A helicopter's swashplate must turn with its rotor while it moves up and down, so a folding pair of an arm and a link joins the two on each side; this is the arm. The datum is the rotor's axis at the arm's hinge. There the rotor hub is a 32 mm square block, and the arm hinges on its side face, 16 mm from the axis, on a screw shoulder 4 mm across and 6 mm long. Its other end holds the link's hinge 36 mm out from the axis, at right angles to that offset. The link is 5.8 mm thick, centred on the axis, and turns on an equal shoulder with 5 mm of M3 thread. The arm swings 13 degrees each way at 1,220 rpm. It carries bearing drag and about 5 N of centrifugal pull. Yearly need: 400.

The hinge sits beside the hub but the link runs in line with the rotor's axis, so the arm has to step sideways by 13 mm. It runs straight past the hub's corner to 20 mm out, then slants inward to the link.

At the hub it is 5.8 mm thick, which leaves 0.1 mm of play on each side of a 6 mm shoulder, with a 4 mm bore. At the far end a 6 mm thick pad takes the full 5 mm of M3 thread, so the link's screw needs no nut.

The loads are only a few newtons. Stiffness and little play decide, because slack here would let the swashplate lag behind the rotor. The whole outline is one flat profile, 8 mm high, milled in one set-up from 7075. The two cross holes are drilled from the side.

CAD program (build123d, mm):

```python
"""Driver arm."""

import math
from build123d import *

Y = Vector(0, 1, 0)
HUB_STEM = 16
DRIVER_REACH = 36
PIVOT_D, PIVOT_L, PIVOT_PLAY = 4, 6, 0.1
CUT = Mode.SUBTRACT


def outline(corners):
    """A face through corners (x, y) or (x, y, radius)."""
    runs = []
    for before, corner, after in zip(corners[-1:] + corners[:-1], corners, corners[1:] + corners[:1]):
        at, radius = Vector(corner[:2]), corner[2] if len(corner) > 2 else 0
        a, b = (Vector(before[:2]) - at).normalized(), (Vector(after[:2]) - at).normalized()
        half = math.radians(a.get_angle(b)) / 2
        reach = radius / math.tan(half)
        runs.append([at + a * reach, at + (a + b).normalized() * (radius / math.sin(half) - radius), at + b * reach] if radius else [at])
    edges = []
    for run, following in zip(runs, runs[1:] + runs[:1]):
        if len(run) == 3:
            edges.append(Edge.make_three_point_arc(*run))
        if (following[0] - run[-1]).length > 1e-6:
            edges.append(Edge.make_line(run[-1], following[0]))
    face = Face(Wire(edges))
    return face if face.normal_at().Z > 0 else -face


def slab(corners, start, end, plane=Plane.XY, mode=Mode.ADD):
    with BuildSketch(plane.offset(start)) as sketch:
        add(outline(corners))
    extrude(sketch.sketch, amount=end - start, dir=plane.z_dir, mode=mode)


def boss(d, length, along, *places, mode=Mode.ADD):
    with Locations(*[Plane(at, z_dir=along) for at in places]):
        Cylinder(d / 2, length, align=(Align.CENTER, Align.CENTER, Align.MIN), mode=mode)


def holes(d, depth, along, *places):
    boss(d, depth, along, *places, mode=CUT)


inner, outer, knee = HUB_STEM + PIVOT_PLAY, HUB_STEM + PIVOT_L - PIVOT_PLAY, PIVOT_L / 2
with BuildPart() as arm:
    slab([(-5, inner), (20, inner, 4), (27, knee, 3), (DRIVER_REACH + 5, knee), (DRIVER_REACH + 5, knee + 6, 1), (30, knee + 6, 3.5), (23.5, outer, 5), (-5, outer)], -4, 4)
    holes(PIVOT_D, PIVOT_L, -Y, (0, outer, 0))
    holes(3, 6, Y, (DRIVER_REACH, knee, 0))

result = arm.part
```
